Each main pivot of a robot arm has two 30210 taper roller bearings in one eye, and a 50.02 mm pin that an M16 screw draws up with about 80 kN. A distance piece between the inner rings must take that force past the rollers and leave 0.02 mm of preload. The inner rings' facing sides lie 93.5 apart nominally; bearing and machining tolerances and the press fits can add up to 0.84. Nothing may exceed 58 mm diameter beside the rings, where the cages run. Between the outer rings the eye is bored to 80 over a length of 90. The piece goes in before the pin and must wait near the axis for it. Four pivots on 600 robots make 2,400 a year.

Length is the whole difficulty: no fixed size gives 0.02 mm of preload when tolerances and fits add up to 0.84. The spacer is therefore turned from C45 bar as a blank 0.9 too long, then ground to suit the gap gauged in its own eye. That is done before the pin is in; the pin, 0.02 larger than the inner rings' bores, spreads them and widens the gap by about 0.06. Clamped, the spacer must be 0.02 shorter than the widened gap to leave the preload. The 80 kN shorten it by 0.04, so it is ground 0.08 longer than the gauged gap. That is at most 0.86 over the nominal length, which the blank has. It stays with that eye.

The tube is 58 mm outside, the most the cages allow, and 50.3 inside to pass the pin. After its chamfers each end keeps 485 mm², so 80 kN presses with 165 MPa, which C45 bears.

A collar in the middle, 79 mm across and 30 long, lies in the 80 mm bore. It holds the spacer within 0.5 mm of the axis until the pin arrives, and ends well short of the cages.

The model, in build123d:

```python
"""Large cone spacer."""

import math
from build123d import *

def chamfered(points):
    """A turned profile (r, z); a third size chamfers that corner."""
    out = []
    for before, here, after in zip(points[-1:] + points[:-1], points, points[1:] + points[:1]):
        if len(here) == 2:
            out.append(here)
            continue
        for r, z, *_ in (before, after):
            share = here[2] / math.hypot(r - here[0], z - here[1])
            out.append((here[0] + (r - here[0]) * share, here[1] + (z - here[1]) * share))
    return out


def half_section(points):
    """The sketch that is revolved about Z."""
    return Face(Wire.make_polygon([(r, 0, z) for r, z in chamfered(points)]))


def machine(*features):
    """Cuts seats, pads and holes from the part that is being built."""
    for group in features:
        add([feature.cutter() for feature in group], mode=Mode.SUBTRACT)


BIG_BEARING = (50, 90, 21.75, 20, 17)
BIG_SHOULDER = 45
BIG_LAND = 80
CONE_BACK = BIG_SHOULDER + BIG_BEARING[2]


def cone_spacer_profile(bore, outside, half, land, collar):
    r, rim = (bore + 0.3) / 2, land / 2 - 0.5
    return [(r, -half, 0.5), (outside / 2, -half, 0.5), (outside / 2, -collar), (rim, -collar, 0.5), (rim, collar, 0.5), (outside / 2, collar), (outside / 2, half, 0.5), (r, half, 0.5)]


CONE_FRONT = CONE_BACK - BIG_BEARING[3]
BIG_ABUTMENT = 58
BIG_CONE_SPACER = cone_spacer_profile(BIG_BEARING[0], BIG_ABUTMENT, CONE_FRONT, BIG_LAND, 15)


def lathed(profile, *holes):
    with BuildPart() as piece:
        revolve(half_section(profile), Axis.Z)
        machine(*holes)
    return piece.part


result = lathed(BIG_CONE_SPACER)
```
